- Keeps rain out of a drone's granule hopper and opens at every refill. 200 a year.
- Datum: the top edge of the hopper's mouth, at the middle of its front side.
- The mouth is 284 wide and 268 long outside, with corners of 28 radius. The hopper's roof is 21 below its edge.
- A foam ring, 6 thick and 9 wide, is glued inside this part and must be pressed to about 4 on the mouth's edge.
- Two hinge knuckles sit on top, 7 above the datum. Their M4 screws are 16 behind the front edge, at 86 and 114 to each side.
- A turning catch presses on the top at the rear.
- Full sun, fertiliser, rough hands.

A shallow tray with a turned-down rim suits thermoforming, whose tool is cheap enough for 200 a year. ASA stands sun better than ABS.

The sheet is 3 thick. With the top face at 7, the underside lies 4 above the mouth, which presses the 6 foam by a third. The rim reaches 10 below the mouth's edge, so rain drips off outside, and still clears the roof by 11.

The walls lean 4° to leave the mould. Inside, there is 2 of play round the mouth at the rim, narrowing to about 1.3 at the mouth's edge. The lid therefore finds its place even if the hopper is slightly out of shape. Outside it measures 294 × 278 at the rim, and the top edge is rounded by 5.

Four 4.5 holes take the knuckles' screws. They are drilled after forming.

CAD program (CadQuery, mm):

```python
"""Lid, drawn where it sits on the drone: the datum is at (0, -88, 961), y points to the rear and z up."""

import cadquery as cq

CLEAR = {3: 3.4, 4: 4.5, 5: 5.5, 6: 6.6}
MOUTH = (142, -88, 180, 28)
LID_T = 3
LID_TOP = 968
LID_RIM = 951
LID_PLAY = 2
CLAW_X = 100
LID_SCREW_Y = -72
KNUCKLE_SCREWS = (-14, 14)


def lid_body(inset):
    half, front, back, r = MOUTH
    out = LID_PLAY + LID_T - inset
    outline = (
        cq.Sketch()
        .rect(2 * (half + out), back - front + 2 * out)
        .vertices()
        .fillet(r + out)
    )
    return (
        cq.Workplane("XY", origin=(0, (front + back) / 2, LID_RIM))
        .placeSketch(outline)
        .extrude(LID_TOP - inset - LID_RIM, taper=4)
        .faces(">Z")
        .edges()
        .fillet(5 - inset)
    )


LID_SCREWS = [(s * CLAW_X + t, LID_SCREW_Y) for s in (-1, 1) for t in KNUCKLE_SCREWS]

outside, inside = lid_body(0), lid_body(LID_T)
screw_holes = (
    cq.Workplane("XY", origin=(0, 0, LID_TOP))
    .pushPoints(LID_SCREWS)
    .circle(CLEAR[4] / 2)
    .extrude(-LID_T)
)

result = outside.cut(inside).cut(screw_holes)
```
